- Carries a servo's motion to the aileron of a small airplane.
- Datum: the hole in the servo's arm, at the arm's mid-plane.
- Arm: 1.2 mm thick, 1.1 mm hole, swinging 35 degrees each way. The servo's case lies 6.5 mm to one side of the mid-plane.
- Clevis: its pin is 38.5 mm away, and its line runs 2.5 mm to the other side of the arm's mid-plane. Its 1.35 mm bore starts 20 mm before the pin, and a clamp grips the rod 15.5 mm before the pin.
- The rod's end must stay 4 mm or more from the pin, and leave some length for trimming.
- It must not work loose from the arm, and should need no extra retainer.
- Push and pull: 7 N with the servo stalled.
- Rain and wet grass.
- 20,000 a year, two in each airplane.

A Z bend holds itself in the arm, so the rod is one piece of 1 mm stainless spring wire with no clip to lose. The wire steps 5 mm sideways through the hole, with bends of 2 mm radius, and a 4 mm tail on the far side keeps it in. The tail stays about 3.5 mm clear of the servo's case.

The long leg runs 2.5 mm beside the arm's mid-plane, in line with the clevis. At 7 N that offset bends the wire with 17.5 N mm, or 178 MPa, far below what spring wire stands. Over 38.5 mm it would buckle only near 60 N.

The leg is 28 mm long. It passes the clamp by 5 mm, which leaves length for trimming, and ends 10.5 mm from the pin. Both ends are chamfered by 0.3 mm, to enter the arm's hole and the clevis.

The model, in FreeCAD:

```python
"""Aileron rod."""

import math
import FreeCAD as App
import Part
from FreeCAD import Vector

AILERON_SERVO_Y, AILERON_SERVO_Z, AILERON_HORN_Z = -32, 5, 4.5  # from the hinge line
LEAD_IN = 0.3
ARM_R = 11
ROD_D, ROD_BEND, ROD_STEP, ROD_TAIL = 1, 2, 5, 4
HORN_Y = 6.5
HORN_HOLES = (12.5, 15.6)
CLEVIS_L = 20
ROD_GRIP = 9


def link(servo_y, servo_z, horn_z):
    """Length and rise of a linkage from the arm's hole to the horn's, both given from the hinge line."""
    run, rise = HORN_Y - servo_y, horn_z - servo_z - ARM_R
    return math.hypot(run, rise), math.degrees(math.atan2(rise, run))


AILERON_LINK = link(AILERON_SERVO_Y, AILERON_SERVO_Z, AILERON_HORN_Z + HORN_HOLES[0])


def rod_length(linkage):
    return round(linkage[0] - CLEVIS_L + ROD_GRIP)


length = rod_length(AILERON_LINK)

x = ROD_STEP / 2
bend_x = x - ROD_BEND  # where the bends meet the step
mid = ROD_BEND * math.sqrt(0.5)

start = Vector(-x, -ROD_TAIL, 0)
a = Vector(-x, -ROD_BEND, 0)
b = Vector(-bend_x, 0, 0)
c = Vector(bend_x, 0, 0)
d = Vector(x, ROD_BEND, 0)
end = Vector(x, length, 0)

path = Part.Wire([
    Part.LineSegment(start, a).toShape(),
    Part.Arc(a, Vector(-bend_x - mid, -ROD_BEND + mid, 0), b).toShape(),
    Part.LineSegment(b, c).toShape(),
    Part.Arc(c, Vector(bend_x + mid, ROD_BEND - mid, 0), d).toShape(),
    Part.LineSegment(d, end).toShape(),
])
profile = Part.Wire(Part.makeCircle(ROD_D / 2, start, Vector(0, 1, 0)))
rod = path.makePipeShell([profile], True, False)

ends = [e for e in rod.Edges if min(abs(e.CenterOfMass.y + ROD_TAIL), abs(e.CenterOfMass.y - length)) < 1e-3]
rod = rod.makeChamfer(LEAD_IN, ends)  # lead-in for the arm's hole and the clevis's clamp

result = rod
Part.show(result)
```
